This is the left leg of the arch that carries a delivery robot's three trays. It is 860 mm long and leans back 14.5 degrees. Heights run along it from its lower end; all screwed joints centre on one line.

- Foot: a tongue 39 mm wide and 14.7 thick reaches 107 mm up inside, with M5 threads at 20, 55 and 90, reached from outside.
- Top: a 40 x 6 mm bar reaches 50 mm down inside, against the inner wall. Its M4 threads are 8 mm below the top, 26 apart, and one 32 below.
- Tray brackets, inner face: seven pairs of M5 screws, 30 mm apart on a horizontal line, the first at 197, then every 75.7.
- Outside: a cover strip slides on from above by two lips, 1.6 mm thick and 59.4 over both, centred 3.5 mm ahead of that line.

Two leads, 5 and 4 mm thick, rise inside, ahead of tongue and bar. The worst bending at the foot is 60 N m, fore and aft. Yearly need: 3,000.

Everything here runs lengthwise: hollow, groove, cable channel. That makes it an extrusion, in 6063-T6, drilled afterwards and painted.

The section is 27 mm thick and 82 deep. Its inner wall is 6 mm where the brackets sit, which gives an M5 screw seven turns of thread without inserts. Two inward ribs, 39.6 mm apart, guide the 39 mm tongue. The hollow ahead of them takes the leads.

In the outer side a groove 60 mm wide, with hooked edges, holds the cover strip. The three foot screws sit on the groove's floor, so the strip hides them. The bar's screws are countersunk into the inner face.

Bending is no problem. Counting only the 6 x 42 and 2.5 x 60 mm webs, 60 N m gives about 30 MPa at the section's edge.

Each bracket pair is drilled on a true horizontal, so it lies askew to the profile by the 14.5 degrees of lean.

CAD program (CadQuery, mm):

```python
"""Left upright, drawn without its lean: z runs along it, and its lower end is at z = 298, from where the brief's heights count. +y is forward, and the outer side faces -x."""

import math
import cadquery as cq

LEAN, ARCH_Y = 14.5, 217.5  # its front edge meets the floor at ARCH_Y
ARCH = cq.Plane(
    origin=(0, ARCH_Y, 0),
    xDir=(1, 0, 0),
    normal=(0, -math.sin(math.radians(LEAN)), math.cos(math.radians(LEAN))),
)
SEAM_LOW, SEAM_HIGH = 298, 1158
ARCH_IN, ARCH_OUT, ARCH_BACK, ARCH_MID = 218, 245, -83, -45.5
BEVEL, BACK_BEVEL = -18, -76  # where the inner face begins and ends
CORE_IN, CORE_OUT, GROOVE_X = 224, 239, 241.5  # hollow of the upright, and the groove for its cover
GROOVE_HALF = 30
BAR_SCREWS = [(ARCH_MID + 13, 1150), (ARCH_MID - 13, 1150), (ARCH_MID, 1126)]
TONGUE_W = 39
TONGUE_SCREWS = (318, 353, 388)
GUIDE_X, GUIDE_T, GUIDE_PLAY = 234, 2, 0.3  # two ribs in the upright guide the tongue
TRAY_Z, TRAY_PITCH, TRAYS, LEVELS = 508, 220, 3, 7  # underside of the lowest floor
RAIL_H = 12
ANGLE_HOLE = 28
ANGLE_PITCH = 30
SIDES = (1, -1)


def tan(degrees):
    return math.tan(math.radians(degrees))


def ring(points):
    """A closed wire through corners (x, y) or (x, y, radius), at the upright's lower end."""
    at = [cq.Vector(p[0], p[1]) for p in points]
    wire = cq.Workplane("XY", origin=(0, 0, SEAM_LOW))
    for i, (p, b) in enumerate(zip(points, at)):
        r = p[2] if len(p) > 2 else 0
        u = (at[i - 1] - b).normalized()
        v = (at[(i + 1) % len(at)] - b).normalized()
        half = u.getAngle(v) / 2
        start = b + u * (r / math.tan(half)) if r else b
        wire = wire.lineTo(start.x, start.y) if i else wire.moveTo(start.x, start.y)
        if r:
            middle = b + (u + v).normalized() * (r / math.sin(half) - r)
            end = b + v * (r / math.tan(half))
            wire = wire.threePointArc((middle.x, middle.y), (end.x, end.y))
    return wire.close()


def edge_y(z, y=0):
    """Where the line y of the arch passes the height z."""
    return ARCH_Y - z * tan(LEAN) + y / math.cos(math.radians(LEAN))


LEVEL_STEP = TRAY_PITCH * (TRAYS - 1) / (LEVELS - 1)
LEVEL_Z = [TRAY_Z - RAIL_H + k * LEVEL_STEP for k in range(LEVELS)]  # tops of the brackets
LEVEL_Y = [edge_y(z - ANGLE_HOLE, ARCH_MID) for z in LEVEL_Z]


def hook(way):
    """One side of the groove that the white cover slides in."""
    y = ARCH_MID + 3.5 + way * GROOVE_HALF
    return [(ARCH_OUT, y - way * 2.5, 0.4), (ARCH_OUT - 1.5, y - way * 2.5, 0.4), (ARCH_OUT - 1.5, y), (GROOVE_X, y)]


def guide(way):
    """One of the two ribs between which the foot's tongue stands."""
    y = ARCH_MID + way * (TONGUE_W / 2 + GUIDE_PLAY)
    return [(CORE_OUT, y + way * GUIDE_T, 0.5), (GUIDE_X, y + way * GUIDE_T, 0.8), (GUIDE_X, y, 0.8), (CORE_OUT, y)]


UPRIGHT = [
    (ARCH_OUT, -1, 0.6),
    (ARCH_IN, BEVEL, 7),
    (ARCH_IN, BACK_BEVEL, 4.5),
    (ARCH_OUT, ARCH_BACK, 0.6),
    *hook(-1),
    *reversed(hook(1)),
]
UPRIGHT_VOID = [
    (CORE_OUT, -7.6, 1),
    (ARCH_IN + 3, -19, 2),
    (ARCH_IN + 3, -22.5, 0.5),
    (CORE_IN, -24.5, 0.5),
    (CORE_IN, -66.5, 0.5),
    (ARCH_IN + 3, -68.5, 0.5),
    (ARCH_IN + 3, -74.3, 1.5),
    (CORE_OUT, -79, 1),
    *guide(-1),
    *reversed(guide(1)),
]

levels = [
    ARCH.toLocalCoords(cq.Vector(0, y + s * ANGLE_PITCH / 2, z - ANGLE_HOLE))
    for y, z in zip(LEVEL_Y, LEVEL_Z)
    for s in SIDES
]

inner = cq.Workplane("YZ", origin=(-ARCH_IN, 0, 0))
tongue_holes = (
    cq.Workplane("YZ", origin=(-GROOVE_X, 0, 0))
    .pushPoints([(ARCH_MID, z) for z in TONGUE_SCREWS])
    .circle(5.5 / 2)
    .extrude(GROOVE_X - CORE_OUT + 1)
)

upright = (
    ring(UPRIGHT)
    .extrude(SEAM_HIGH - SEAM_LOW)
    .cut(ring(UPRIGHT_VOID).extrude(SEAM_HIGH - SEAM_LOW))
    .mirror("YZ")
    .copyWorkplane(inner)
    .pushPoints([(p.y, p.z) for p in levels])
    .hole(5, CORE_IN - ARCH_IN + 1)
    .copyWorkplane(inner)
    .pushPoints(BAR_SCREWS)
    .cskHole(4.5, 9, 90, CORE_IN - ARCH_IN + 1)
    .cut(tongue_holes)
)

result = upright
```
